People work beside this gripper, so its linkage needs a smooth shell that comes off for service. Two shells enclose it, front and back, meeting on the plane y = 0. Tooling money is tight. Heights are from the fingertips.

What is inside:
- cylinder body, 44 × 26 mm, z = 44.5 to 81, with M3 threads in each broad face at x = ±14.5, z = 48.7
- lever body, 61.4 × 26 mm, z = 31 to 44.5
- rail, 62.5 × 21.2 mm, z = 22 to 31

A 63 mm plate lies above z = 81. Two fingers, 12 mm wide in y, come out below. Their posts cover |x| = 10 to 18 closed and 17 to 25 open. Above the posts, their carriages slide in the rail and hang out of it to z = 21; with their end plates they cover |x| = 0.3 to 24.2 closed and 7.3 to 31.2 open.

Keep clear below z = 16 for the jaws, and stay within 45 mm of the axis. Knocks and wiping are the only loads. We need 3,000 shells a year.

The half is symmetrical from left to right, so the same moulding turned round closes the other side. One two-plate mould makes all 3,000. I choose ABS with a 1.6 mm wall and 1° of draft away from the seam, which is also the parting plane.

The shell is 68.6 mm wide over the rail and narrows to 49 mm round the cylinder. Inside it keeps 1.2 mm from the rail's ends, but beside the gateways only about 0.25 mm from their lower corners and 0.4 mm from the rail's underside, so the first mouldings must be tried on a rail there. Its main outer corners are rounded by 4 mm or more, for the hands that touch it.

Two bosses reach in to the cylinder's face, so the countersunk M3 screws clamp solid plastic instead of bending the wall. They flare at 20° toward the wall. The screw heads reach in to 11.5 mm from the middle, so the 1 mm deep band down the front is only 22 mm wide at its rim and 16.4 mm at its floor. That puts the heads wholly in the full face, 0.15 mm below it. A band 27.6 mm wide at its rim would run under their inner edges and leave them up to 0.7 mm proud of a front that must be smooth.

Below, gateways leave about 1.6 mm beside each finger. Between them a 14 mm bridge hides the middle of the rail and stays 3 mm from the closed fingers' posts and about 0.6 mm below their carriages.

CAD program (CadQuery, mm):

```python
"""Cover half."""

import math

import cadquery as cq

SIDES = (1, -1)
DOWN = (0, 0, -1)
RIGHT = (1, 0, 0)
EDGE = 0.3
LEAD_IN = 0.5
RAIL_H = 9
LEVER_BODY_H = 13.5
CYLINDER_H = 36.5
RAIL_Z = 22
LEVER_BODY_Z = RAIL_Z + RAIL_H
CYLINDER_Z = LEVER_BODY_Z + LEVER_BODY_H
ADAPTER_Z = CYLINDER_Z + CYLINDER_H
BODY_T = 26
COVER_SCREW_X, COVER_SCREW_Z = 14.5, 4.2
COVER_TOP, COVER_NECK_Z, COVER_SHOULDER_Z, COVER_BOTTOM, BRIDGE_Z = ADAPTER_Z - 0.3, 51, 47.5, 19.8, 18.3
COVER_UPPER, COVER_LOWER, COVER_DEPTH, COVER_WALL, COVER_DRAFT = 24.5, 34.3, 17, 1.6, 1
COVER_CORNER_R, COVER_NECK_R, COVER_EDGE_R, COVER_INSIDE_R, BRIDGE_R, BRIDGE_EDGE_R = 4.5, 2, 4, 2.2, 5, 0.8
BAND_FLOOR, BAND_RIM, BAND_DEPTH, BAND_R = 8.2, 11, 1, 3  # the rim passes inside the screws' countersinks, so the heads lie in the full face
BRIDGE_HALF, GATEWAY_HALF, GATEWAY_Z, GATEWAY_R = 7, 7.6, 29.3, 1.5
LABEL_W, LABEL_H, LABEL_Z, LABEL_DEPTH = 12, 4.5, 49.3, 0.3
COVER_BOSS_D, COVER_BOSS_DRAFT, COVER_SCREW_SUNK = 6.4, 20, 0.15


def profile(corners):
    """A closed sketch through corners (x, y) or (x, y, radius)."""
    sketch = cq.Sketch().polygon([c[:2] for c in corners + corners[:1]])
    for c in corners:
        if len(c) > 2:
            sketch.reset().vertices(cq.selectors.NearestToPointSelector((c[0], c[1], 0))).fillet(c[2])
    return sketch.reset()


def both_sides(corners):
    """The right half of an outline, followed by its mirror image."""
    return corners + [(-c[0], *c[1:]) for c in reversed(corners)]


def drafted(corners, depth):
    """A block that stands on the cover's parting plane and narrows toward the front."""
    back = profile(corners).wires().val()
    inset = depth * math.tan(math.radians(COVER_DRAFT))
    front = back.offset2D(-inset, "intersection")[0].moved(cq.Location((0, 0, depth)))
    block = cq.Solid.makeLoft([back, front])
    return cq.Workplane(obj=block.moved(cq.Plane.named("XZ").location))


def cover_form(wall, top):
    """The outside of a cover half or, one wall further in, its inside."""
    corner = COVER_INSIDE_R if wall else COVER_CORNER_R
    upper, lower, depth, drop = COVER_UPPER - wall, COVER_LOWER - wall, COVER_DEPTH - wall, 0.7 * wall
    form = (
        drafted(both_sides([(lower, COVER_BOTTOM + wall, corner), (lower, COVER_SHOULDER_Z - drop, corner), (upper, COVER_NECK_Z - drop, COVER_NECK_R + wall), (upper, top)]), depth)
        .faces("<Y").edges("not >Z").fillet(corner - (COVER_CORNER_R - COVER_EDGE_R))
    )
    floor, bottom, bend = BAND_DEPTH - depth, COVER_BOTTOM + wall, COVER_CORNER_R - wall
    way = (
        cq.Workplane("YZ")
        .moveTo(floor, top + 1)
        .lineTo(floor, bottom + bend)
        .tangentArcPoint((floor + bend, bottom), relative=False)
        .lineTo(-GATEWAY_HALF, bottom)
    )
    band = both_sides([(BAND_FLOOR, floor, BAND_R), (2 * BAND_RIM - BAND_FLOOR, floor - 2 * BAND_DEPTH)])
    form = form.cut(cq.Workplane("XY", origin=(0, 0, top + 1)).placeSketch(profile(band)).sweep(way))
    bridge = (
        drafted(both_sides([(BRIDGE_HALF - wall, BRIDGE_Z + wall), (BRIDGE_HALF - wall, GATEWAY_Z)]), depth - BAND_DEPTH)
        .faces("<Y").edges("<Z").fillet(BRIDGE_R - wall)
    )
    if not wall:
        # the lower edge and the bend of each flank
        bridge = bridge.faces("<X or >X").edges().sort(lambda e: e.Center().z)[:4].fillet(BRIDGE_EDGE_R)
    return form.union(bridge)


def cover_outside():
    label = (
        cq.Workplane("ZX", origin=(0, BAND_DEPTH - COVER_DEPTH, LABEL_Z))
        .rect(LABEL_H, LABEL_W)
        .extrude(LABEL_DEPTH, taper=10)
    )
    outside = cover_form(0, COVER_TOP).cut(label)
    head = COVER_DEPTH - COVER_SCREW_SUNK
    countersink = [(0, BODY_T / 2), (1.65, BODY_T / 2), (1.7, head - 1.3), (4, head + 1), (0, head + 1)]  # for DIN 7991 M3
    for s in SIDES:
        plane = cq.Plane((s * COVER_SCREW_X, 0, CYLINDER_Z + COVER_SCREW_Z), RIGHT, DOWN)
        outside = outside.cut(cq.Workplane(plane).polyline(countersink).close().revolve(360, (0, 0), (0, 1)))
    return outside


def cover_room():
    """All that the core forms: the hollow, the open top and the fingers' gateways, less the screw bosses."""
    low, far = BRIDGE_Z - 3, COVER_LOWER + 3
    gateways = (
        drafted(both_sides([(BRIDGE_HALF + EDGE, COVER_BOTTOM + LEAD_IN), (BRIDGE_HALF + EDGE, low), (far, low), (far, GATEWAY_Z)]), GATEWAY_HALF)
        .faces("<Y").edges(">Z").fillet(GATEWAY_R)
    )
    bosses = (
        cq.Workplane("XZ", origin=(0, -BODY_T / 2, 0))
        .pushPoints([(s * COVER_SCREW_X, CYLINDER_Z + COVER_SCREW_Z) for s in SIDES])
        .circle(COVER_BOSS_D / 2)
        .extrude(COVER_DEPTH - BODY_T / 2, taper=-COVER_BOSS_DRAFT)
    )
    return cover_form(COVER_WALL, COVER_TOP + 5).union(gateways).cut(bosses)


result = cover_outside().cut(cover_room())
```
